Two slot sensors tell the controller whether a wafer lift is down or up. Your part rides on the lift's arm and blocks their light.

The arm's upright side face is 18 high, with two M3 threads at mid-height, 7 apart. Measure from the first thread: "along" toward the second, and up.

- The face is flat to 10.5 along. From 14 along, an ear juts out of it, as high as the arm.
- The sensors are fixed, one above the other, at 68 and 93 up with the lift down. Each is 7 high. Its slot is 5 wide, with its mid-plane 0.75 out from the arm's face.
- The slots' floors are at 1 along and their mouths at 11.

The lift rises 25 at 50 mm/s. Lowered, it must block only the lower sensor; raised, only the upper one. There is no load beyond the part's own weight. It works in room air, and 30 are needed a year.

A flat plate is enough, since the arm's face and the sensors' slots are parallel. It is cut by laser from 1.5 mm stainless sheet. Screwed to the face, its middle lies at 0.75, so it has 1.75 free on each side in the slot.

The light is blocked by a tab 16 long and 6 high, centred 68 up. It reaches 8 into the slot and stops 2 short of the floor. The 25 mm lift carries it from one sensor to the other.

The stem below the tab is 6 wide and starts at 13 along, 2 outside the slots' mouths. A stem in line with the tab's end would still block the lower sensor when the lift is up.

The foot ends at 10.5, where the flat face ends. Above the arm the plate slants over the ear at 45° to meet the stem. Two screws keep it from turning once they are tight. Until then their 3.4 holes let it lean by 0.4 in 7, which is nearly 4 at the tab, and only 2 is free before the slot's floor. So the stem is set upright with a small square on the ear's top before the screws are tightened.

CAD program (build123d, mm):

```python
"""Lift flag, drawn lying flat: x runs along, y up, and z out from the arm's face. The origin is 22 along from the first thread, at its height."""

from build123d import *

UP = (0, 0, 1)
RIGHT = (1, 0, 0)
ON_BASE = (Align.CENTER, Align.CENTER, Align.MIN)
CLEARANCE = {3: 3.4, 4: 4.5, 5: 5.5, 6: 6.6, 8: 9}
COUNTERBORE = {3: 6.5, 4: 8, 5: 10, 6: 11, 8: 15}
ARM_Z = 278
ARM_T = 18
ARM_BACK = -26
ARM_EARS = (-8, 12)
FLAG_T = 1.5
FLAG_SCREWS = (-22, -15)
SLOT_SENSOR_Z = 355
FLAG_FOOT, FLAG_W, FLAG_STEM_X, FLAG_TAB_L = 14, 6, -9, 16
POCKET_R = 3.5


def facing(point, way):
    """A place whose z runs along way; on upright faces its x lies level."""
    return Plane(point, RIGHT if way[2] else (-way[1], way[0], 0), way).location


def drill(points, way, d, depth):
    with Locations(*[facing(p, way) for p in points]):
        Cylinder(d / 2, depth, align=ON_BASE, mode=Mode.SUBTRACT)


def screw_holes(points, way, size, depth, sunk=0):
    drill(points, way, CLEARANCE[size], depth)
    if sunk:
        drill(points, way, COUNTERBORE[size], sunk)


tab, heel, back = SLOT_SENSOR_Z - ARM_Z - ARM_T / 2, ARM_EARS[0] - POCKET_R, FLAG_STEM_X + FLAG_W
foot, knee = FLAG_FOOT / 2, ARM_T / 2 + 2
with BuildPart() as flag:
    with BuildSketch():
        Polygon((ARM_BACK, -foot), (heel, -foot), (heel, knee), (back, knee + back - heel), (back, tab), (FLAG_STEM_X, tab), (FLAG_STEM_X, foot + FLAG_STEM_X - ARM_BACK), (ARM_BACK, foot), align=None)
        with Locations((back - FLAG_TAB_L / 2, tab)):
            Rectangle(FLAG_TAB_L, FLAG_W)
    extrude(amount=FLAG_T)
    screw_holes([(x, 0, 0) for x in FLAG_SCREWS], UP, 3, FLAG_T)

result = flag.part
```
